Plate racks lift off a laboratory robot by hand and must return to the same place. Two of these parts centre each rack.
- Datum: the top of a 9.53 mm aluminium seat plate, with an M8 thread right through it. A 3 mm plastic deck with a 13 mm hole lies on top, fitted first.
- The rack's floor is 6.35 mm thick, its underside 3.5 mm above the datum. One part enters a 12 mm hole, the other a 12 mm wide slot.
- The rack must come free within 18 mm of lift, and must not jam when pulled up tilted.
- People lower racks without seeing the holes, up to 2 mm off.
- The arm can push a rack sideways with 5.5 N m / 0.305 m = 18 N, and outward, by its reach screw of 12 mm lead, with up to 2 x pi x 0.12 N m / 0.012 m = 63 N.
- It is wiped with 70% ethanol.
- 1,800 are needed a year.

A close, straight pin would jam: with 0.1 mm of play over the floor's 6.35 mm, a rack could tilt only 0.9°. So just a band 1.2 mm high fits the hole, at 11.9 mm diameter, and allows nearly 5°. Below it the neck is 11 mm and stands clear.

Above the band the pin tapers to 7 mm at the tip, which catches a 12 mm hole up to 2.5 mm off centre. The tip is 21 mm above the seat plate, so the rack is free after 17.5 mm.

The pin is turned from 303 stainless, which machines well and stands the ethanol. The neck's shoulder seats on the plate, with a thread relief of 6.3 mm diameter beneath it. There the larger push, 63 N, all on one pin's band, gives 63 x 7.2 / 24.5 = 18.5 MPa. A round pin offers no grip to a spanner, so a 2.5 mm cross hole, 7 mm above the deck, takes a tommy bar.

CAD program (build123d, mm):

```python
"""Locating pin."""

from build123d import *

X = Vector(1, 0, 0)
Y = Vector(0, 1, 0)
UP = (Align.CENTER, Align.CENTER, Align.MIN)


def on(way, level, points):
    """Places that face along an axis, at a level on it; points give the other two coordinates."""
    k = [abs(v) for v in way].index(1)
    return [Plane((*p[:k], level, *p[k:]), x_dir=Y if k == 0 else X, z_dir=way).location for p in points]


def at(*levels):
    """Each place of one list, within each place of the list before it."""
    places = [Pos()]
    for level in levels:
        places = [a * b for a in places for b in (level if isinstance(level, list) else [level])]
    return places


PLATE_T = 9.53
SKIN = 3
PIN_D = 12
PIN_H = 18
PIN_THREAD = 8
PIN_RELIEF = (6.3, 2)
PIN_NECK, PIN_BAND = 11, (SKIN + 1.6, SKIN + 2.8)  # only this narrow band fits the floor's hole, so a tilted rack can't jam
FRAME_T = PLATE_T


def drill(places, d, depth=None):
    with Locations(*at(places)):
        Hole(d / 2, depth)


def turned(start, steps, bore=0, edge=0):
    """A round body along z, from start through steps of (diameter, end), with its end corners chamfered."""
    starts = [start] + [z for _, z in steps]
    corners = [(d / 2, z) for (d, z1), z0 in zip(steps, starts) for z in (z0, z1)]
    with BuildPart() as body:
        with BuildSketch(Plane.XZ) as section:
            Polygon((bore / 2, start), *corners, (bore / 2, starts[-1]), align=None)
            if edge:
                chamfer([section.vertices().sort_by_distance((*p, 0))[0] for p in (corners[0], corners[-1])], edge)
        revolve(axis=Axis.Z)
    return body.part


with BuildPart() as pin:
    add(turned(-FRAME_T, [(PIN_THREAD, -PIN_RELIEF[1]), (PIN_RELIEF[0], 0), (PIN_NECK, PIN_BAND[0]), (PIN_D - 0.1, PIN_BAND[1])]))
    chamfer(pin.edges().sort_by(Axis.Z)[0], 0.8)
    with Locations((0, 0, PIN_BAND[1])):
        Cone(PIN_D / 2 - 0.05, 3.5, SKIN + PIN_H - PIN_BAND[1], align=UP)
    drill(on(Y, 0, [(0, 10)]), 2.5)  # for a tommy bar

result = pin.part
```
